- The grip by which a wet pool robot is lifted out, nose up. It sits behind a window in the robot's front cover and is reached from the front.
- Datum: robot's centreline (x), wheelbase middle (y, forward), floor (z).
- Window: 154 x 36 mm, corners 11 mm, centred at z = 133. The cover's inner face is at about y = 198 up to z = 151; above that it leans in, to about y = 188 at z = 181.
- Fixing: four PP bosses at x = ±130, y = 132 and 159, tops at z = 131, for 4.2 mm thread-forming screws.
- Free space: y from 121, z from 99 to 181, x within ±138. A 9 mm cable runs fore and aft at x = 113, z = 104. Its clamp stands up to z = 126 beyond x = 105 and y = 165; its upright sleeve, with the cover's hollow round it, fills the corner beyond x = 111 and y = 177.
- Load: 150 N from one hand, upward or forward.
- Sun, chlorine, wet hands.
- 20,000 a year.

A plain pocket would let wet fingers slip, so they curl up through an opening in its roof, 119 x 24 mm, behind a bar. The bar is 17 mm deep and about 12 mm thick, cored from above into four cells to keep its walls near 3 mm. With 150 N at mid-span, M = 150 x 119/4 = 4.5 N m and the stress is about 14 MPa. ASA takes that, and the sun too.

The bosses stand 50 mm outboard of the pocket. Two cross walls, one at the pocket's back and one behind the finger opening, carry the load out to flanges on the screws. They taper toward the screws and pass well over the cable.

The piece is injection moulded and parted through the flanges, so the upper half forms the finger hole and the bar's cells, and one slide forms the pocket. Screw holes are slots, because the PP below shrinks more than ASA. The front edge follows the cover, about 1.5 mm behind it at the sides and the floor. Above z = 151 the cover leans in, and the roof's upper edge as drawn clears it by only 0.2 mm, less than the mouldings vary. Before the piece is made, that edge must be bevelled, 1 mm back over its top 2.5 mm, which leaves 1 mm.

The model, in CadQuery:

```python
"""Handle. Deep pocket with a bar over its mouth, by which the robot is lifted out. Two braces carry the load out to the flanges on the four bosses."""

from math import degrees, radians, tan
import cadquery as cq

SIDES = (-1, 1)
DRAFT = 0.6  # degrees, the least on moulded faces
SKIN = 2.5  # wall of the ASA covers
WALL = 3  # wall of the loaded mouldings
SKIN_R, WALL_R, ROOT_R = 1.2, 1.5, 0.8  # inside radii: half of either wall, and at the roots of ribs and bosses
LARGE = (4.2, 3.3, 8.6, 4.6)
HALF = 141  # the chassis' half width
TRAY_FRONT = 195
BOW = 3500
SHELL_ROWS = [(80, (169.5, -203.8, 201.8, 56.8)), (152, (168.7, -203, 201, 56)), (156, (163.3, -202.1, 199.6, 48.5)), (163, (160, -200.6, 197.1, 45))]
HANDLE_W, HANDLE_H, HANDLE_Z, HANDLE_R, HANDLE_BACK, HANDLE_MOUTH = 154, 36, 133, 11, 123, 205
HANDLE_SCREWS, HANDLE_SEAT = [(s * 130, y) for s in SIDES for y in (132, 159)], 131  # the PP bosses and their tops
FINGERS_W, FINGERS_REAR, HOLD_REAR, HOLD_FRONT, HOLD_TOP = 120, 154, 178, 190.5, 168  # the fingers curl up through the pocket's roof, behind a bar 17 mm deep
MOUNT_SLOT = 1.6


def slope(height, angle=DRAFT):
    return height * tan(radians(angle))


def block(plane, origin, width, length, radius, height, draft):
    """A drafted block with round corners that stands on the plane."""
    less = slope(height, draft)
    foot = cq.Sketch().rect(width, length).vertices().fillet(radius)
    head = cq.Sketch().rect(width - 2 * less, length - 2 * less).vertices().fillet(radius - less)
    return cq.Workplane(plane, origin=origin).placeSketch(foot, head.moved(cq.Location(cq.Vector(0, 0, height)))).loft(ruled=True)


def inside_edges(body):
    """The sharp inside edges of a part."""
    body = body.solids()
    solid = body.val()

    def is_notch(edge):
        at = edge.positionAt(0.5)
        normals = [face.normalAt(at).normalized() for face in edge.ancestors(solid, "Face").Faces()]
        return degrees(normals[0].getAngle(normals[-1])) > 30 and solid.isInside(at + (normals[0] - normals[-1]) * 0.1)

    return body.edges().filter(is_notch)


def handle_body():
    pocket = block("XZ", (0, HANDLE_MOUTH, HANDLE_Z), HANDLE_W, HANDLE_H, HANDLE_R, HANDLE_MOUTH - HANDLE_BACK - WALL, 1)
    return pocket.faces("<Y").edges().fillet(5)


def handle_brace(y, top):
    """A wall across the handle, which runs out into both flanges."""
    middle, tip, shoulder = HANDLE_SEAT + WALL / 2, HANDLE_SCREWS[-1][0] - 6, HANDLE_W / 2 - 7
    half = [(shoulder, HANDLE_Z - HANDLE_H / 2 - WALL - 1), (tip, middle - 1), (tip, middle + 1), (shoulder, top)]
    thick, thin = WALL / 2 + 0.2, WALL / 2 + 0.2 - slope(40)
    length = y - HANDLE_BACK + WALL
    section = (
        cq.Sketch()
        .polygon([(-thick, 0), (-thin, -40), (thin, -40), (thick, 0), (thin, 40), (-thin, 40), (-thick, 0)])
        .push([(HANDLE_BACK + WALL / 2 - y + length / 2, 0)])  # the flange that it is rooted in
        .rect(length, WALL)
        .reset()
        .clean()
        .vertices()
        .filter(lambda v: abs(v.X) < WALL and 1 < abs(v.Y) < WALL)
        .fillet(WALL_R)
        .reset()
    )
    outline = cq.Workplane("XZ", origin=(0, TRAY_FRONT, 0)).polyline(half + [(-x, z) for x, z in half[::-1]]).close().extrude(TRAY_FRONT)
    return cq.Workplane("YZ", origin=(-HALF, y, middle)).placeSketch(section).extrude(2 * HALF).intersect(outline)


middle, roof, rear = HANDLE_SEAT + WALL / 2, HANDLE_Z + HANDLE_H / 2, HANDLE_BACK + WALL / 2

sections = []
for y in (HANDLE_MOUTH, rear):
    less = slope(HANDLE_MOUTH - y, 1) - WALL
    w, h = HANDLE_W / 2 - less, HANDLE_H / 2 - less
    half = [(w - slope(h, 1), HANDLE_Z - h), (w, middle), (w - slope(h, 1), HANDLE_Z + h)]
    outline = cq.Wire.makePolygon([cq.Vector(x, z) for x, z in half + [(-x, z) for x, z in half[::-1]]], close=True)
    section = cq.Sketch().face(outline).vertices("<Y or >Y").fillet(HANDLE_R - less)
    sections.append(section.moved(cq.Location(cq.Vector(0, 0, -y))))

braces = handle_brace(rear, roof + WALL + 0.5).add(handle_brace(FINGERS_REAR - WALL / 2, HOLD_TOP))

front = HANDLE_SCREWS[-1][1] + 7
slots = cq.Workplane(origin=(0, 0, HANDLE_SEAT)).pushPoints(HANDLE_SCREWS).slot2D(MOUNT_SLOT + LARGE[3], LARGE[3]).extrude(WALL)
flanges = (
    cq.Workplane(origin=(0, (rear + front) / 2, HANDLE_SEAT))
    .rect(2 * HANDLE_SCREWS[-1][0] + 13, front - rear)
    .extrude(WALL)
    .edges("|Z")
    .fillet(5)
    .cut(slots)
)

handle = (
    cq.Workplane("XZ")
    .placeSketch(*sections)
    .loft(ruled=True)
    .union(braces)
    .union(block("XY", (0, (FINGERS_REAR - 1 + HOLD_FRONT) / 2, roof), FINGERS_W + 2 * WALL, HOLD_FRONT - FINGERS_REAR + 1, 1, HOLD_TOP - roof, 1))
    .union(flanges)
)
handle = (
    inside_edges(handle)
    .filter(lambda e: abs(e.positionAt(0.5).x) < HANDLE_W / 2 + 2 * WALL)
    .sort(lambda e: e.positionAt(0.5).x)
    .fillet(SKIN_R)
)
handle = handle.cut(handle_body())
handle = handle.cut(block("XY", (0, (FINGERS_REAR + HOLD_REAR) / 2, roof - 3), FINGERS_W - 0.6, HOLD_REAR - FINGERS_REAR, 3, 22, -DRAFT))

for k in (-1.5, -0.5, 0.5, 1.5):  # the bar is cored from above
    at = (k * (FINGERS_W / 4 + 0.5), (HOLD_REAR + HOLD_FRONT) / 2, roof + WALL)
    core = block("XY", at, FINGERS_W / 4 - 2, HOLD_FRONT - HOLD_REAR - 2 * WALL, 1, HOLD_TOP - roof, -DRAFT)
    handle = handle.cut(core.faces("<Z").edges().fillet(ROOT_R))

# the mouth follows the bowed front of the shell
bowed = cq.Workplane(origin=(0, SHELL_ROWS[1][1][2] - BOW, HANDLE_Z - 40)).circle(BOW - SKIN - 1.3).extrude(80)
handle = handle.intersect(bowed)

result = handle
```
